- Holds a cable socket above a swinging pickup head and leads the wires up into it.
- Datum: underside of the 3 mm plate that it stands in; z up. The plate has a 6.1 mm hole, in which the stalk is bonded.
- Socket: slips 4 mm over the top and is bonded; bore 6.05 mm. The mated plug ends 10 mm above the stalk.
- The socket must start above z = 20, so that fingers can grip the plug over an adjusting screw whose head reaches z = 15.2.
- Wires: four of 0.7 mm from a motor directly below; three of 1 mm and one of 0.4 mm from the front, where a sensor ends at z = 11.
- Load: 10 N sideways at the top of the plug.
- 40 a year.

Wires must come up inside and the outside must fit two round bores, so the stalk is a piece of stock tube, 6 mm outside and 4 mm inside. It is sawn to 30 mm, which starts the socket at z = 26.

The eight wires fill about a third of the bore. The four motor wires enter from below. The others enter through a 2.6 mm eye in the front wall at z = 16, 5 mm above the sensor, so they cross over without a sharp bend. Three 1 mm wires need a 2.2 mm circle, and the thin one fits beside them. A saw and a drill leave sharp edges, which would cut the insulation, so all edges are rounded by 0.2 mm before the wires go in: both ends of the tube, and the eye inside and out.

The eye is also the weakest place. With 10 N at the plug's top, 24 mm higher, it sees 240 N mm on about 10 mm³, or 24 MPa. Stainless steel takes that easily with a 1 mm wall, and it needs no finish.

The model, in FreeCAD:

```python
"""Lead stalk."""

import FreeCAD as App
import Part
from FreeCAD import Vector

STALK_H = 30
STALK_EYE = (2.6, 16)
STALK_EDGE = 0.2  # rounding, which spares the wires' insulation


def sleeve(outside, bore, z0, z1):
    """A plain tube about the z axis."""
    base = Vector(0, 0, z0)
    bar = Part.makeCylinder(outside / 2, z1 - z0, base)
    return bar.cut(Part.makeCylinder(bore / 2, z1 - z0, base))


stalk = sleeve(6, 4, 0, STALK_H)
stalk.rotate(Vector(0, 0, 0), Vector(0, 0, 1), 180)  # turned so that the model's seam lies clear of the eye

eye = Part.makeCylinder(STALK_EYE[0] / 2, 4, Vector(0, 0, STALK_EYE[1]), Vector(1, 0, 0))
stalk = stalk.cut(eye)  # for the sensor's cores and the static drain

edges = [e for e in stalk.Edges if not isinstance(e.Curve, Part.Line)]
result = stalk.makeFillet(STALK_EDGE, edges)  # both ends, and the eye inside and out

Part.show(result)
```
